This housing covers two 60 × 330 mm roller brushes under a floor scrubber and carries their drive. Coordinates: x left from the machine's centre, y rearward from the front roller's axis, z from the floor. Roller axes: y 0 and 64, z 30. A drive plate seats at x 152 and a removable bearing carrier at x -184, both screwed at (y -21 and 85, z 72). The plate's two 28 mm bearing bosses reach 18 mm in, on the roller axes. The housing hangs on 10 mm rods at (17, 32) and (-157, 32), the first in a fixed bush, the second in a floating one; the bushes' flanges hang 6 mm below the base plate. An 8 mm lifting rod with a 15 mm washer pulls up at (52, 32) with 200 N, and 300 N at its peak; 20 mm springs press down at (-45, 60) and (-100, 60). A 25 mm suction pipe rises at (10, -42). A litter tray 44 mm deep slides in ahead of the rollers from the right; a tongue at its far end, 24 mm wide and 2 mm thick, enters the left wall at (y -53.5, z 68). Water must drip onto the rear half of the rear roller, from a drip bar welded to the roof, and rubber lips seal the rear and left edges. The base plate, z 116, comes 30 mm nearer when lifted; it has a 16.5 mm hole over each spring. A 190 mm side brush turns at (-168, -107), and its bristles pass under the front right corner. 3,000 a year.

Nearly everything on the deck hangs from this piece, and it works in water. One moulding in glass-filled nylon replaces a folded box with a dozen brackets. Walls are 3 mm with 1 degree of draft; the left one is square outside, where the drive plate seats, and leans 0.6 degrees inside. It is open below and at the right, where rollers and tray come out.

The roof is 76 mm up. When lifted it stops about 10 mm below the base plate, and the bushes' flanges take 6 of these, so the rod sockets stand only 4.2 mm high; screws from below hold the rods. Low ribs spread the first rod's moment over the roof. The springs sit in pockets 8 mm deep, which gives them length, round 15 mm posts that keep them upright.

The lifting rod passes a plain 8.6 mm hole and its washer lifts the roof from beneath, so the deck can still rise over bumps. Eight 0.8 mm holes drip the water. Thin fins along the rear and left edges carry the rubber lips, and two hooks at the open end hold the tray.

CAD program (CadQuery, mm):

```python
"""Hood. Here y = 0 lies 76 mm behind the front roller's axis: add 76 for the brief's y."""

import math
import cadquery as cq

WALL, DRAFT, GAP = 3, 1, 0.5
COVE = WALL / 2
RIB_COVE = WALL / 4
BASE_T = 4.76
CLEAR_M5 = 5.5
PILOT = 3.3
SIDES = (1, -1)  # left, right
FLOOR = 121
BASE_Z = FLOOR - BASE_T
ROLLER_D = 60
ROLLER_Y = (-76, -12)
ROLLERS = [(y, ROLLER_D / 2) for y in ROLLER_Y]  # (y, z)
HOOD_X, HOOD_Y, HOOD_Z = (-184, 152), (-156, 22), (17, 76)
HOOD_SCREWS = [(-97, 72), (9, 72)]
TRAY_Y = (-151.5, -107.5)
TRAY_Z = (17, 69)
TRAY_TAB_X = (HOOD_X[0] - 2.2, HOOD_X[0] - 0.4)
TRAY_TONGUE = 24
TRAY_HOOK = 2
FIN, FIN_Z = 1.4, 9  # the fins carry the nozzle's rubber lips
REAR_FIN_Y, END_FIN_X = HOOD_Y[1] - WALL / 2, HOOD_X[1] - 2
LONG_LIP_X, END_LIP_Y = (-179, 143), (-100, 17)
DRIP_NIPPLE, DRIP_X, DRIP_Y = (15, -14), (-165, 130), 8  # over the side of the rear roller that runs down to the floor
DECK_LIFT = 30
FLOAT = 10
ROD_D = 10
DECK_GUIDES, DECK_JACK = [(17, -44), (-157, -44)], (52, -44)  # the fixed bush stands 50 from the sum of weight and springs
SPRING_SEAT_Z = HOOD_Z[1] - 8  # the springs stay 5 clear of solid when the deck is raised
DECK_SPRINGS, DECK_SPRING_D, SPRING_PIN_D = [(-45, -16), (-100, -16)], 20, 15
RISER_D = 25
DRY_IN = (10, -118)


def tan(angle):
    return math.tan(math.radians(angle))


def span(middle, size):
    return middle - size / 2, middle + size / 2


def outline(plane, points, r=0, inset=0):
    """A counterclockwise polygon with rounded corners (a third number is that corner's own radius), drawn inset all round."""
    spots = [cq.Vector(p[0], p[1]) for p in points]
    corners = []
    for k, spot in enumerate(spots):
        a = (spot - spots[k - 1]).normalized()
        b = (spots[(k + 1) % len(spots)] - spot).normalized()
        spot = spot + cq.Vector(0, 0, 1).cross(a + b) * (inset / (1 + a.dot(b)))
        radius = points[k][2] if len(points[k]) > 2 else r
        turn = math.atan2(a.cross(b).z, a.dot(b))
        if radius:
            radius = max(radius - inset * math.copysign(1, turn), 0.5)
            leg = radius * abs(math.tan(turn / 2))
            middle = spot + (b - a).normalized() * (radius / math.cos(turn / 2) - radius)
            corners.append((spot - a * leg, middle, spot + b * leg))
        else:
            corners.append((spot,))
    before = corners[0][-1]
    wire = plane.moveTo(before.x, before.y)
    for corner in corners[1:] + corners[:1]:
        if (corner[0] - before).Length > 1e-6:
            wire = wire.lineTo(corner[0].x, corner[0].y)
        if len(corner) == 3:
            wire = wire.threePointArc(corner[1], corner[2])
        before = corner[-1]
    return wire.close()


def prism_x(points, start, end, inset=0):
    return outline(cq.Workplane("YZ", origin=(start, 0, 0)), points, inset=inset).extrude(end - start)


def block(x, y, z, draft=0):
    plane = cq.Workplane("XY", origin=(sum(x) / 2, sum(y) / 2, z[0]))
    return plane.rect(x[1] - x[0], y[1] - y[0]).extrude(z[1] - z[0], taper=draft)


def rods(spots, d, start, end, draft=0):
    """Round bosses, pins or holes along z."""
    length = abs(end - start)
    base, way = cq.Vector(0, 0, start), cq.Vector(0, 0, end - start)
    if draft:
        solid = cq.Solid.makeCone(d / 2, d / 2 - length * tan(draft), length, base, way)
    else:
        solid = cq.Solid.makeCylinder(d / 2, length, base, way)
    return cq.Workplane(obj=cq.Compound.makeCompound([solid.moved(cq.Location(cq.Vector(x, y, 0))) for x, y in spots]))


def hood_body(inset=0):
    (front, rear), (low, top) = HOOD_Y, HOOD_Z
    lean = (top - low) * tan(DRAFT)
    section = [
        (front + inset, low - bool(inset)),
        (rear - inset, low - bool(inset)),
        (rear - lean - inset, top - inset, 5 - inset),
        (front + lean + inset, top - inset, 5 - inset),
    ]
    return prism_x(section, HOOD_X[0] - 40 * bool(inset), HOOD_X[1])


def hood_room():
    end = HOOD_X[1] - WALL
    limit = (
        cq.Workplane("XZ", origin=(0, 100, 0))
        .polyline([(-300, 0), (end + GAP, 0), (end - GAP, 100), (-300, 100)])
        .close()
        .extrude(300)
    )
    return hood_body(WALL).intersect(limit).faces(">X").edges("not <Z").fillet(COVE)


def roller_notches():
    return [
        prism_x([(y - 14.8, 5), (y + 14.8, 5), (y + 14, z + 14.2, 13.9), (y - 14, z + 14.2, 13.9)], 140, HOOD_X[1], inset=-RIB_COVE)
        for y, z in ROLLERS
    ]


def tongue_slot():
    return block((145, 153), span(sum(TRAY_Y) / 2, TRAY_TONGUE + 0.6), (TRAY_Z[1] - 2, TRAY_Z[1] + TRAY_HOOK + 0.6))


def brush_relief():
    """Room for the side brush's bristles under the hood's corner."""
    return block((HOOD_X[0] - 45, -135), (HOOD_Y[0] - 5, HOOD_Y[0] + 8), (HOOD_Z[0] - 1, HOOD_Z[0] + 5), draft=5)


def socket(spots, outer, inner, low, high):
    return rods(spots, outer, low, high, DRAFT).cut(rods(spots, inner, low, high, -0.5))


def drip_body(inset, z):
    (left, right), y, (x, end) = DRIP_X, DRIP_Y, DRIP_NIPPLE
    tee = [(left, y - 5), (x - 5, y - 5), (x - 5, end - 6), (x + 5, end - 6), (x + 5, y - 5), (right, y - 5), (right, y + 5), (left, y + 5)]
    return outline(cq.Workplane("XY", origin=(0, 0, z[0])), tee, 3, inset).extrude(z[1] - z[0], taper=DRAFT)


def lip_fin(x, y):
    """A fin that widens towards the hood."""
    flare = (HOOD_Z[0] - FIN_Z) * tan(0.6)
    return block((x[0] - flare, x[1] + flare), (y[0] - flare, y[1] + flare), (HOOD_Z[0], FIN_Z), draft=0.6)


top = HOOD_Z[1]
hood = hood_body().cut(hood_room())
for notch in roller_notches():
    hood = hood.cut(notch)
hood = hood.cut(tongue_slot()).cut(brush_relief())

for y, z in HOOD_SCREWS:
    for start, end in ((HOOD_X[1] - 12, HOOD_X[1] - 1), (HOOD_X[0], HOOD_X[0] + 8)):
        hood = hood.union(prism_x([(y - 4, top - 1), (y - 3.8, z - 3.9, 3.7), (y + 3.8, z - 3.9, 3.7), (y + 4, top - 1)], start, end))
for start, length, d in ((HOOD_X[1] - 12, 12, PILOT), (HOOD_X[0], 8, 4)):
    hood = hood.cut(cq.Workplane("YZ", origin=(start, 0, 0)).pushPoints(HOOD_SCREWS).circle(d / 2).extrude(length))

hood = hood.union(drip_body(2.1, (top, top + 1)).cut(drip_body(3.4, (top + 2, top - 1))))  # tongue for the drip bar's weld

hood = hood.union(socket(DECK_GUIDES, ROD_D + 5.6, ROD_D + 0.05, top, BASE_Z - 6 - DECK_LIFT))
hood = hood.cut(rods(DECK_GUIDES, CLEAR_M5, top - WALL, top))
x, y = DECK_GUIDES[0]  # ribs spread the fixed rod's moment over the roof
for s in SIDES:
    hood = hood.union(block((-135, 135), span(y + s * 6.4, 2.2), (top, top + 3.6), draft=DRAFT))
hood = hood.union(block(span(x, 2.2), (y - 52, y - 6.4), (top, top + 3.4), draft=DRAFT))
roof = max(
    hood.faces("|Z").filter(lambda f: abs(f.Center().z - top) < 0.01).vals(),
    key=lambda f: f.Area(),
)
rib_foot = max(roof.innerWires(), key=lambda w: w.Length())
hood = hood.newObject(rib_foot.Edges()).fillet(RIB_COVE)

hood = hood.union(socket([DRY_IN], RISER_D + 5, RISER_D + 0.1, top, top + 5))
hood = hood.cut(rods([DRY_IN], RISER_D - 3, top - WALL, top))
hood = hood.cut(rods([DECK_JACK], 8.6, top - WALL, top))

hood = (
    hood.union(rods(DECK_SPRINGS, DECK_SPRING_D + 7, top - WALL, SPRING_SEAT_Z - WALL, 2))
    .cut(rods(DECK_SPRINGS, DECK_SPRING_D + 1.5, top, SPRING_SEAT_Z, 2))
    .union(rods(DECK_SPRINGS, SPRING_PIN_D, SPRING_SEAT_Z, BASE_Z + FLOAT + 2, 0.6))
    .cut(rods(DECK_SPRINGS, SPRING_PIN_D - 5, SPRING_SEAT_Z - WALL, BASE_Z + FLOAT - GAP, 0.6))
)

hood = hood.union(lip_fin(LONG_LIP_X, span(REAR_FIN_Y, FIN)))
end_fin = lip_fin(span(END_FIN_X, FIN), END_LIP_Y)
for notch in roller_notches():
    end_fin = end_fin.cut(notch)
hood = hood.union(end_fin)

x = TRAY_TAB_X[0] - 0.4
hook = [(HOOD_X[0], top), (x, top), (x, top + TRAY_HOOK), (x - 1, top + TRAY_HOOK), (x - 3.6, top - 1.5), (x - 3.6, top - WALL), (HOOD_X[0], top - WALL)]
for s in SIDES:  # the tray hangs on these
    start, end = span(sum(TRAY_Y) / 2 + s * (TRAY_TONGUE / 2 + 4), 7)
    hood = hood.union(cq.Workplane("XZ", origin=(0, end, 0)).polyline(hook).close().extrude(end - start))

drips = [(DRIP_X[0] + 10 + k * (DRIP_X[1] - DRIP_X[0] - 20) / 7, DRIP_Y) for k in range(8)]
hood = hood.cut(rods(drips, 0.8, top - WALL, top))  # all run at a 200 mL/min pulse

result = hood
```
